- Carries the floating half of a robot's spot welding gun, which slides 21 mm on a block held by the robot.
- Datum: rear face of the gun's head, on the rod's axis.
- Head: a 25 mm reamed bore runs 66 mm forward from the datum. Two M10 countersunk screws cross it 12.5 and 50.5 mm forward and reach 7.5 mm past the axis.
- Rear bracket: front face 259 mm behind the datum, with a slot 19 mm wide and 4 deep, which runs parallel to the head screws. An M10 screw comes through it on the axis and reaches 20 mm forward of the slot's floor. The bracket must not turn on the rod.
- Block: two bronze bushes, 25 mm bore and 32 long, 129 mm between centres.
- Load: 325 N of weight, centred up to about 150 mm ahead of the front bush.
- Weld spatter and dripping water. 150 a year.

The rod has to be a bearing surface and the link between head and bracket at once. I turn, mill, drill and tap it from shaft steel that is still soft, since a tap won't cut through a hardened skin. Then I induction-harden it between head and bracket only, grind it and add 10 µm of hard chrome against spatter and water, with the threads plugged. It finishes at 24.95 mm, for 0.05 mm of play in the bushes.

Bending at the front bush is mild: 325 x 150 / 1,525 = 32 MPa.

It is 327 mm long, from 2 mm inside the front of the head's bore to the floor of the bracket's slot. Two M10 threads go right across it, 38 mm apart, so each head screw gets the 20 mm it can reach.

At the rear, two flats 18.9 mm apart fit the slot and keep the bracket from turning. They are 4.5 mm long in a 4 mm slot, so the rod's end lands on the slot's floor and the round part stays 0.5 mm clear. The end thread is 23 mm deep, 3 more than the screw reaches.

CAD program (build123d, mm):

```python
"""Guide rod, from its front end, which lies 64 mm ahead of the datum; z runs to the rear and the head screws lie along y."""

from math import cos, radians, sin, tan
from typing import NamedTuple
from build123d import *

class Bore(NamedTuple):
    """A hole, from its mouth inward."""
    d: float
    depth: float  # of the full diameter, or of the thread
    kind: str = "drilled"  # drilled, flat (drilled to a flat floor), reamed or tapped
    through: bool = False
    lead: float = 0  # 90 degree chamfer or countersink at the mouth
    seat: tuple = ()  # counterbore: diameter, depth
    fine: float = 0  # pitch, if it isn't the coarse one

    @property
    def pitch(self):
        return self.fine or COARSE[self.d]

    @property
    def core(self):
        """The drill that goes first."""
        if self.kind == "tapped":
            return round(self.d - self.pitch + 0.001, 1)
        return self.d if self.kind != "reamed" else round(self.d - (0.2 if self.d <= 13 else 0.5), 1)

    @property
    def drilled(self):
        """How deep that drill's full diameter goes."""
        if self.through or self.kind in ("drilled", "flat"):
            return self.depth
        return self.depth + (2.5 * self.pitch if self.kind == "tapped" else 1)


COARSE = {5: 0.8, 6: 1, 8: 1.25, 10: 1.5, 12: 1.75}
POINT = tan(radians(20))  # height of a drill's point over its radius
RUN = 0.05
GUIDE_X = 83
GUIDE_SCREWS = [(GUIDE_X, -12.5), (GUIDE_X, -50.5)]
GUIDE_D, GUIDE_FRONT, GUIDE_KEY, GUIDE_KEY_DEPTH = 25, -64, 19, 4
GUIDE_FLATS, GUIDE_FLATS_L = GUIDE_KEY - 2 * RUN, GUIDE_KEY_DEPTH + 0.5
GUIDE_CROSS_TAP, GUIDE_END_TAP = Bore(10, GUIDE_D, "tapped", True), Bore(10, 23, "tapped")
BRACKET_Y = 259
GUIDE_L = BRACKET_Y + GUIDE_KEY_DEPTH - GUIDE_FRONT
DOWN = (Align.CENTER, Align.CENTER, Align.MAX)


def outline(*corners):
    """A face through corners (x, y) or (x, y, radius)."""
    with BuildSketch() as sketch:
        with BuildLine():
            Polyline(*[c[:2] for c in corners], close=True)
        make_face()
        for x, y, radius in (c for c in corners if len(c) == 3):
            fillet(sketch.vertices().sort_by_distance((x, y, 0))[0], radius)
    face = sketch.face()
    return face if face.normal_at().Z > 0 else -face


def section(*corners):
    """The half section of a round piece, through corners (diameter, z) or (diameter, z, chamfer)."""
    at = [Vector(c[0] / 2, c[1]) for c in corners]
    points = []
    for i, (c, p) in enumerate(zip(corners, at)):
        sides = (at[i - 1], at[(i + 1) % len(at)])
        points += [p + (q - p).normalized() * c[2] for q in sides] if len(c) == 3 else [p]
    return Plane.XZ * outline(*[(p.X, p.Y) for p in points])


def radial(angle, r, z):
    """The place at radius r that looks outward."""
    way = Vector(cos(radians(angle)), sin(radians(angle)))
    return Plane(way * r + Vector(0, 0, z), x_dir=(0, 0, 1), z_dir=way).location


def drill(hole):
    """Cuts the hole at each current place."""
    d, z = hole.seat or (hole.d, 0)
    corners = [(0, 0), (d, 0), (d, -z)] if hole.seat else [(0, 0)]
    corners += [(hole.d + 2 * hole.lead, -z), (hole.d, -z - hole.lead)] if hole.lead else [(hole.d, -z)]
    corners += [(hole.d, -hole.depth)]
    if hole.drilled > hole.depth:
        corners += [(hole.core, -hole.depth), (hole.core, -hole.drilled)]
    point = 0 if hole.through or hole.kind == "flat" else hole.core / 2 * POINT
    add(Solid.revolve(section(*corners, (0, -hole.drilled - point)), 360, Axis.Z), mode=Mode.SUBTRACT)


d = GUIDE_D - RUN
with BuildPart() as rod:
    revolve(section((0, 0), (d, 0, 1), (d, GUIDE_L, 1), (0, GUIDE_L)), Axis.Z)
    with Locations(*[(x * (GUIDE_FLATS + GUIDE_D) / 2, 0, GUIDE_L) for x in (-1, 1)]):
        Box(GUIDE_D, GUIDE_D, GUIDE_FLATS_L, align=DOWN, mode=Mode.SUBTRACT)
    with Locations(*[radial(90, GUIDE_D / 2, y - GUIDE_FRONT) for x, y in GUIDE_SCREWS]):
        drill(GUIDE_CROSS_TAP)
    with Locations((0, 0, GUIDE_L)):
        drill(GUIDE_END_TAP)

result = rod.part
```
